Design the connector that holds two pieces of a child's construction kit face to face. Datum is the joint plane midway between them. On each side the piece runs from 0.1 to 7.9 mm, with a 4.9 mm hole and 6.2 mm counterbores 0.8 mm deep at both ends. Nothing may stand out of the far faces, because other pieces lie against them.

A child of eight pushes it in with a thumb, so aim below 30 N. It should stay in against a 15 N pull, nearly four times the weight of the 410 g car it holds together, and should still come out by hand for rebuilding. Pieces should not rattle or swing freely. Each car takes 38, which makes 760,000 a year.

Both ends face the same hole, so the pin is symmetrical: 15.8 mm long, with a 6.0 mm collar that fills the two near counterbores. Each end is a hollow 4.8 mm shank, slit 6 mm deep into two legs. A lip stands 0.25 mm proud only in the direction in which the legs bend. To pass the hole each leg gives 0.2 mm, then the lip opens into the far counterbore.

Leg strain is about 1.5 x 1.8 x 0.2 / 5² = 2%, which acetal takes again and again. Two ribs measure 4.96 mm across and rub in the 4.9 mm hole, so joints stay where they are put. I estimate about 20 N both in and out, still to be tested.

The mould parts along the axis, so its halves form lips and slits without undercuts. Two slides meet in the 3 mm bore.

The model, in build123d:

```python
"""Friction pin."""

from functools import cache
from build123d import *

PITCH = 8.0
HOLE_D = 4.9
GRIP = 0.06  # interference of a friction fit, whose cores are fitted to 0.02
PIN_D, PIN_BORE, PIN_L = 4.8, 3.0, 7.9
COLLAR_D, COLLAR_H = 6.0, 0.85
LIP_RISE, LIP_L, LIP_RAMP, LIP_LAND = 0.25, 0.88, 0.3, 0.08  # an oval lip: each leg gives 0.2, and a thumb pushes the pin in and out with about 20 N
SLOT_W, SLOT_L = 1.2, 6.0
BASE = (Align.CENTER, Align.CENTER, Align.MIN)
FLIP = Rot(180, 0, 0)


def pin_slot(tip, length, width=SLOT_W):
    with BuildPart() as slot:
        with BuildSketch(Plane.YZ):
            with Locations((0, tip)):
                SlotOverall(2 * length, width, rotation=90)
        extrude(amount=PITCH, both=True)
    return slot.part


def pin_shank(collar, tip, foot, rise, lead_out, ribs_to):
    """Collar, hollow shank with two ribs, and an oval lip: the shank's own circle, set out along y, the way that the legs give."""
    r, crest = PIN_D / 2, foot + LIP_RAMP
    rows = [(foot, 0, r), (crest, rise, r), (crest + LIP_LAND, rise, r), *[(z, 0, r) for z in lead_out], (tip, 0, r - 0.1)]
    with BuildPart() as lip:
        for z, out, radius in rows:
            with BuildSketch(Plane.XY.offset(z)):
                with Locations((0, out)):
                    Circle(radius)
        loft(ruled=True)
        split(bisect_by=Plane.ZX.offset(SLOT_W / 4))
    with BuildPart() as shank:
        with PolarLocations(0, 2):
            add(lip.part)
        Cylinder(r, foot, align=BASE)
        Cylinder(COLLAR_D / 2, collar, align=BASE)
        with BuildSketch(Plane.XY.offset(collar)):
            Circle((HOLE_D + GRIP) / 2)
            Rectangle(2.0, PITCH, mode=Mode.INTERSECT)
        extrude(amount=ribs_to - collar)
        Cylinder(PIN_BORE / 2, tip, align=BASE, mode=Mode.SUBTRACT)
    return shank.part


@cache
def pin_end(start=0.0, slot=SLOT_L):
    """Half a friction pin along z; its slotted lip snaps into the far counterbore."""
    tip = start + PIN_L
    with BuildPart() as end:
        add(pin_shank(COLLAR_H, tip, tip - LIP_L, LIP_RISE, (), tip - 2.0))
        add(pin_slot(tip, slot), mode=Mode.SUBTRACT)
    return end.part


with BuildPart() as pin:
    with Locations(Pos(), FLIP):
        add(pin_end())

result = pin.part
```
